Seven of these sit round the hand-over nest and centre a microplate as it is set down. At 40 machines that makes 280 a year.

The nest is an aluminium tray, 14 high from its underside to the seat that carries the plate. Its upright faces already have the pocket's size, 0.3 larger than a plate on each side, and the guides stand against them. Each place has an M3 thread, 7 above the tray's underside. The narrowest of these faces is 8 wide.

A plate may come down up to 2 mm off. Above the seat a robot's gripper closes on the plate's sides, so none of the seven may rise more than 4 over it or stand out more than 5. Plates are polystyrene and must not be scratched. The nest is wiped with alcohol.

Plates slide down these faces many times a day, so I choose acetal: it is slippery, softer than the tray and unharmed by alcohol.

The inner face lies against the tray and runs straight up to 15, 1 mm above the seat. That last millimetre is what locates the plate. From there the face slopes back at 45° for 2 mm, up to a total height of 17. With the pocket's own 0.3, it catches a plate 2.3 off. The top stands 3 above the seat, below the gripper.

At 4 thick, the guide hides the head of a countersunk M3 screw and keeps 2 mm of land at the top. It is 9 wide, a little more than the narrowest face.

The section is the same along the whole width, so guides are simply sawn from a bevelled strip, then drilled and countersunk. No mould is needed for 280 a year.

CAD program (CadQuery, mm):

```python
"""Nest guide."""

import cadquery as cq

CLEARANCE = {2.5: 2.9, 3: 3.4, 4: 4.5, 5: 5.5, 6: 6.6, 8: 9}
CONE_HEAD = 2.24  # ISO 10642, in diameters
NEST_H = 14
GUIDE_W = 9
GUIDE_T = 4
GUIDE_RISE = 3
GUIDE_LEAD = 2
GUIDE_SCREW_Z = 7


def guide_section(thickness, height):
    """Upright to 1 above the nest's rails, then sloping back as a lead-in."""
    land = min(thickness - GUIDE_LEAD, 3)
    return [(0, 0), (thickness, 0), (thickness, height), (thickness - land, height), (0, NEST_H + GUIDE_RISE - GUIDE_LEAD)]


def nest_guide(width, thickness, height):
    screw = 3
    return (
        cq.Workplane("XZ")
        .polyline(guide_section(thickness, height))
        .close()
        .extrude(width / 2, both=True)
        .faces(">X")
        .workplane(origin=(thickness, 0, GUIDE_SCREW_Z))
        .pushPoints([(0, 0)])
        .cskHole(CLEARANCE[screw], CONE_HEAD * screw, 90)
    )


result = nest_guide(GUIDE_W, GUIDE_T, NEST_H + GUIDE_RISE)
```
